The battery of a field robot slides in through a side opening and is changed by hand. This part is the floor that it slides on, and its end stop.

Positions from the pack's centre:
- pack: 175 mm wide, 260 mm long in the sliding direction, 150 mm high, 7.5 kg;
- two level bearers, 30 mm wide, run in the sliding direction 118 mm to either side. Each takes M6 screws 80 mm before and behind the centre;
- two hoops over the pack stand on this part and share those screws;
- at the far end, a 3 mm foam pad is squeezed to 2 mm between pack and stop;
- at the open end, a removable stop needs two M5 threads, 50 mm apart and 149 mm from the centre;
- the hull's wall begins 167 mm from the centre on the open side.

Allow for 3 g shocks. The inside is dry. 20 a year.

A sheet with one bend gives both floor and end stop: 5052, 2.28 mm thick, laser-cut and folded. The floor is 260 mm wide to reach over both bearers, and ends 162 mm from the centre, 5 mm short of the wall.

The far edge turns up 32 mm. Its inner face stands 132 mm from the centre, which leaves exactly the 2 mm for the squeezed pad.

Four 6.6 mm holes sit over the bearers. Two 6.4 mm holes take M5 clinch nuts, so the removable stop finds threads in thin sheet.

Two windows, 52 by 210 mm, save 0.13 kg. The pack still slides on a middle rib and both side strips. At 3 g it weighs about 220 N across a free span of 206 mm. The sheet left at the windows' ends then sees about 90 MPa, which 5052-H32 carries. Tumbling removes the edges that would scratch pack or hands.

The model, in CadQuery:

```python
"""Battery tray."""

import cadquery as cq

T_PANEL = 2.28
CLEAR = {3: 3.4, 4: 4.5, 5: 5.5, 6: 6.6, 8: 9}
CLINCH_HOLE = {4: 5.4, 5: 6.4}
PAD_GAP = 2
SIDES = (-1, 1)
PROFILE = 30
WALL_X = 306
MEMBER_X = (-WALL_X + PROFILE / 2, 55, WALL_X - PROFILE / 2)
BATTERY_AT = ((MEMBER_X[1] + MEMBER_X[2]) / 2, -10)
BATTERY_SIZE = (175, 260, 150)
HOOP_Y = (-90, 70)
BATTERY_STOP_Y = -159
BATTERY_STOP_SCREW = 25

BATTERY_END = BATTERY_SIZE[1] / 2
HOOP_FOOT = MEMBER_X[2] - BATTERY_AT[0]

end = BATTERY_END + PAD_GAP + T_PANEL

tray = (
    cq.Workplane("YZ")
    .moveTo(-162, 0)
    .lineTo(end - 2 * T_PANEL, 0)
    .tangentArcPoint((2 * T_PANEL, 2 * T_PANEL))
    .lineTo(end, 32)
    .lineTo(end - T_PANEL, 32)
    .lineTo(end - T_PANEL, 2 * T_PANEL)
    .tangentArcPoint((-T_PANEL, -T_PANEL))
    .lineTo(-162, T_PANEL)
    .close()
    .extrude(HOOP_FOOT + 12, both=True)
)

windows = (
    cq.Workplane("XY")
    .pushPoints([(s * 40, 0) for s in SIDES])
    .rect(52, 210)
    .extrude(T_PANEL)
    .edges("|Z")
    .fillet(12)
)

result = (
    tray.cut(windows)
    .copyWorkplane(cq.Workplane("XY", origin=(0, 0, T_PANEL)))
    .pushPoints([(s * HOOP_FOOT, y - BATTERY_AT[1]) for s in SIDES for y in HOOP_Y])
    .hole(CLEAR[6], T_PANEL)
    .copyWorkplane(cq.Workplane("XY", origin=(0, 0, T_PANEL)))
    .pushPoints([(s * BATTERY_STOP_SCREW, BATTERY_STOP_Y - BATTERY_AT[1]) for s in SIDES])
    .hole(CLINCH_HOLE[5], T_PANEL)
)
```
